Inside a welding head, an air cylinder drives a rod that pushes each stud down into the collet and then backs it during the weld. Design that rod; 300 a year.

Heights are from the collet's tip. A straight bore of 8 runs up from the collet to the cylinder's nose at 290. The cylinder's own rod ends in an M5 male thread, from 285 down to 270 when drawn back, and its stroke is 100. Studs drop in through a slanting way that opens into the bore between 67 and 83, so the rod must wait above that.

The stud is M6 x 16 and goes in flange first. It has to stop with 3 standing out of the collet, and that must be adjustable. The collet narrows below 11. Push is 121 N at 500 mm/s, some 20 times a minute.

With 3 mm of a 16 mm stud outside, its upper end stops at 13. The stroke is 100, so the rod's tip waits at 113, which is 30 mm above the stud's entry. At full stroke it still stays 2 mm above the collet's narrow part.

The rod is 7.5 mm in diameter in the 8 mm bore, so it guides itself past the side opening. The last 3 mm taper to 5 mm, which leads the tip across the opening and sets it on the stud's end. It is 165 mm long and reaches up to 278, clear of the cylinder's nose.

An M5 thread 13 mm deep takes 8 mm of the cylinder's rod. Turning the pusher on it sets how far the stud stands out, and thread locker holds it. Stress is no concern: 121 N on the tip's 20 mm² is about 6 MPa.

Stainless 303 is turned from bright bar and ground, as it slides all day without oil.

The part in CadQuery (millimetres):

```python
"""Pusher, drawn back, with z from the collet's tip. Held at the end of its stroke by 121 N, it backs the stud against the 60 to 110 N with which the head presses it on the sheet"""

import cadquery as cq

STUD_L = 16
FLANGE_D = 7.5
STICK_OUT = 3
SPINDLE_Z = (88, 298)
PUSH_STROKE = 100

tip, top = PUSH_STROKE + STUD_L - STICK_OUT, SPINDLE_Z[1] - 20
rod = (
    cq.Workplane("XZ")
    .polyline([(0, tip), (2.5, tip), (FLANGE_D / 2, tip + 3), (FLANGE_D / 2, top), (0, top)])
    .close()
    .revolve(360, (0, 0), (0, 1))
)
drill = cq.Workplane("XY", origin=(0, 0, top - 13)).circle(5 / 2).extrude(13)

result = rod.cut(drill)
```
